Two air-driven racks turn this upright shaft by 90 degrees, and it turns a pipeline valve below. Heights are from the racks' mid-plane, up positive.

- Racks: on opposite sides, module 2.5, 20 degrees, 40 mm wide, reference lines 20.75 mm from the axis, 31.4 mm of travel per quarter turn. Each pushes with 6.28 kN at 8 bar.
- Below: the shaft enters from underneath through a 48 mm bore. A 45 mm bush sits at −65 to −57.5, an O-ring 44 x 2.5 mm at −53.
- Valve drive: a 17 mm square reaching from −65 up to −47, accepted every 45 degrees.
- Stop cam: 25 mm square socket with 2.5 mm corner radii at 24.5 to 34.5, then a 24 mm bore up to 48.5. At the end of travel it takes all the torque, and 14.8 kN sideways at 43.
- Above: a 20 mm O-ring at 51, a 20 mm bush at 52.5 to 67.5, and a 1.2 mm circlip resting on washers at 69.6.
- Top at 88, in the rain: 4 x 4 mm slot and M6 thread for an indicator.
- 2,000 a year.

The racks give 2 × 6,280 × 0.020 = 251 N m, and the stop cam adds a side force. One C45 bar carries both: it is turned, hobbed and broached, the teeth are induction hardened and the journals ground. Nickel plating protects the exposed top.

Sixteen teeth give the 20 mm pitch radius that 31.4 mm per quarter turn needs. A profile shift of 0.75 mm matches the racks and avoids undercut. Tips of 46.5 mm and a seal land of 47.8 mm pass the 48 mm bore. The 34 mm necks lie below the 35.25 mm tooth root, so the hob runs out freely.

The upper bush takes 14.8 × 104 / 121 = 12.7 kN. Where the shaft steps down to 20 mm, 11.5 mm from the bush's middle, it bends at 12,700 × 11.5 / 780 = 187 MPa, below C45's yield of about 300 MPa.

The cam's square has its corners turned to 32 mm to clear the socket's radii. Two crossed 17 mm squares form the drive socket, 21 mm deep, with 4 mm of chip room beyond for the broach.

CAD program (CadQuery, mm):

```python
"""Pinion."""

import cadquery as cq
from math import acos, cos, degrees, pi, radians, sin, tan

PITCH = {6: 1}
RUN, SQUARE_PLAY = 0.05, 0.1  # play of running fits and of drive squares, taken off the shaft
RECESS_H = 3
SQUARE = 17
MODULE = 2.5
CYL_H = 136
TOP_SHAFT = 20
PINION_TEETH, PINION_SHIFT, RACK_W, BACKLASH = 16, 0.3, 40, 0.2
LOW_BORE = 48
LOW_JOURNAL = 45
TOP_JOURNAL = 20
PINION_NECK = 34
SOCKET_H = 21
CAM_Z = 37.5
CAM_T = 11
CAM_SQUARE = 25
CAM_COLLAR, CAM_SOCKET, CAM_BORE = 13, 10, 24  # the square drives a full collar under the lobe, and a round seat bears the stops' side force
CAM_SEAT, CAM_STEP = CAM_Z - CAM_COLLAR, CAM_Z - CAM_COLLAR + CAM_SOCKET - 0.5
SPOT_Z = CYL_H / 2 - 0.5


def polar(r, angle):
    return r * cos(radians(angle)), r * sin(radians(angle))


def at_height(z):
    return cq.Workplane("XY", origin=(0, 0, z))


def seal_groove(bore, cord, squeeze=0.2):
    """Root diameter and width of the groove in a shaft for an O-ring."""
    return bore - 2 * cord * (1 - squeeze), round(1.3 * cord, 1)


def gear(teeth, shift=0):
    """An involute outline of 20 degrees, with a tooth on +x."""
    pitch_r, pressure = MODULE * teeth / 2, radians(20)
    base, root, tip = pitch_r * cos(pressure), pitch_r + (shift - 1.25) * MODULE, pitch_r + (shift + 1) * MODULE
    half = (pi / 2 + 2 * shift * tan(pressure)) / teeth - BACKLASH / 4 / pitch_r + tan(pressure) - pressure
    radii = [base + (tip - base) * (k / 5) ** 1.5 for k in range(6)]
    flank = [(r, degrees(half - tan(acos(min(1, base / r))) + acos(min(1, base / r)))) for r in radii]
    foot = flank[0][1]

    outline = cq.Workplane("XY").moveTo(*polar(root, -foot))
    for a in (360 * k / teeth for k in range(teeth)):
        rising = [polar(r, a - t) for r, t in flank]
        falling = [polar(r, a + t) for r, t in reversed(flank)]
        outline = (
            outline.lineTo(*rising[0])
            .spline(rising[1:], includeCurrent=True)
            .threePointArc(polar(tip, a), falling[0])
            .spline(falling[1:], includeCurrent=True)
            .lineTo(*polar(root, a + foot))
            .threePointArc(polar(root, a + 180 / teeth), polar(root, a + 360 / teeth - foot))
        )
    return outline.close()


CLIP_Z, LOW_SEAL_Z, LAND_TOP = SPOT_Z + 2.1, 15 - CYL_H / 2, 20 - CYL_H / 2
PINION_FOOT, PINION_TOP = RECESS_H - CYL_H / 2, CYL_H / 2 + TOP_SHAFT
PINION_GROOVES = [(LOW_SEAL_Z, *seal_groove(LOW_BORE, 2.5)), (CLIP_Z + 0.65, TOP_JOURNAL - 1, 1.3)]


def pinion_outline():
    low, land, neck, top = (LOW_JOURNAL - RUN) / 2, LOW_BORE / 2 - 0.1, PINION_NECK / 2, (TOP_JOURNAL - RUN) / 2
    corners, seat = 16, (CAM_BORE - SQUARE_PLAY) / 2
    return [
        (0, PINION_FOOT), (low - 0.5, PINION_FOOT), (low, PINION_FOOT + 0.5), (low, PINION_FOOT + 8),
        (land, PINION_FOOT + 8), (land, LAND_TOP), (neck, LAND_TOP), (neck, CAM_SEAT),
        (corners, CAM_SEAT), (corners, CAM_STEP), (seat, CAM_STEP), (seat, CAM_Z + CAM_T - 0.5),
        (seat - 0.5, CAM_Z + CAM_T), (top, CAM_Z + CAM_T), (top, PINION_TOP - 1), (top - 1, PINION_TOP), (0, PINION_TOP),
    ]


pinion = cq.Workplane("XZ").polyline(pinion_outline()).close().revolve(360, (0, 0, 0), (0, 1, 0))
pinion = pinion.union(gear(PINION_TEETH, PINION_SHIFT).extrude(RACK_W / 2, both=True))

for z, root, width in PINION_GROOVES:
    pinion = pinion.cut(at_height(z - width / 2).circle(root / 2 + 5).circle(root / 2).extrude(width))

# the square for the cam
across = CAM_SQUARE - SQUARE_PLAY
pinion = pinion.cut(at_height(CAM_SEAT).circle(across).rect(across, across).extrude(CAM_STEP - CAM_SEAT))

# the socket in the foot
socket = at_height(PINION_FOOT).rect(SQUARE, SQUARE).extrude(SOCKET_H)
socket = socket.union(socket.rotate((0, 0, 0), (0, 0, 1), 45))
pinion = pinion.cut(socket)
pinion = pinion.cut(at_height(PINION_FOOT).circle((SQUARE + 0.5) / 2).extrude(SOCKET_H + 4))

# the slot across the top
pinion = pinion.cut(at_height(PINION_TOP).box(4, LOW_BORE, 8))

# A blind thread, with three pitches of core hole under it.
pinion = pinion.cut(at_height(PINION_TOP).circle(6 / 2).extrude(-14))
pinion = pinion.cut(at_height(PINION_TOP).circle((6 - PITCH[6]) / 2).extrude(-(14 + 3 * PITCH[6])))

result = pinion
```
